A centrifuge bowl has a 73 mm opening in its floor, filled by a round motor cover, and the joint between them must hold back leaked samples. The floor is 2.2 mm thick and flat underneath. The cover's cylinder is 65 mm across and rises 1 mm above the floor's top face; its flange, 77.6 mm across, lies 3.4 mm below that face.

The cover is drawn up to a hard stop, so the gap stays as given. Users wipe the joint with detergent and 70% ethanol. One is fitted to each of 20,000 machines a year.

Between the floor's underside and the cover's flange there is a gap of 3.4 − 2.2 = 1.2 mm. A silicone flange 1.5 mm thick fills it with 20% squeeze and seals on a band 1.3 mm wide outside the opening. Silicone stands the wiping liquids and keeps its spring.

A flat washer would seal as well, but it would leave a 4 mm wide groove round the cover where spills collect. So the ring has an L-shaped section: its inner part rises through the opening, fills nearly all of the groove and ends 0.6 mm above the floor with rounded edges. It stays 0.2 mm off the opening's edge, so it drops in without catching.

It is compression moulded, parted at the flange's edge to keep flash off the sealing faces.

CAD program (build123d, mm):

```python
"""Cover ring, as fitted: its axis is Z, pointing up, and the floor's top face lies at Z = 57."""

from build123d import *

wall = 2.2
floor_z = 57
floor_hole_r = 36.5
cover_r = 32.5
seal_w = 1.3
gasket_t = 1.5
gasket_z = floor_z - wall - 1.2

with BuildPart() as ring:
    with BuildSketch(Plane.XZ) as half:
        Polygon((cover_r, gasket_z), (floor_hole_r + seal_w, gasket_z), (floor_hole_r + seal_w, gasket_z + gasket_t), (floor_hole_r - 0.2, gasket_z + gasket_t),
                (floor_hole_r - 0.3, floor_z + 0.6), (cover_r, floor_z + 0.6), align=None)
        fillet(half.vertices().group_by(Axis.Y)[-1], 0.6)
    revolve(axis=Axis.Z)

result = ring.part
```
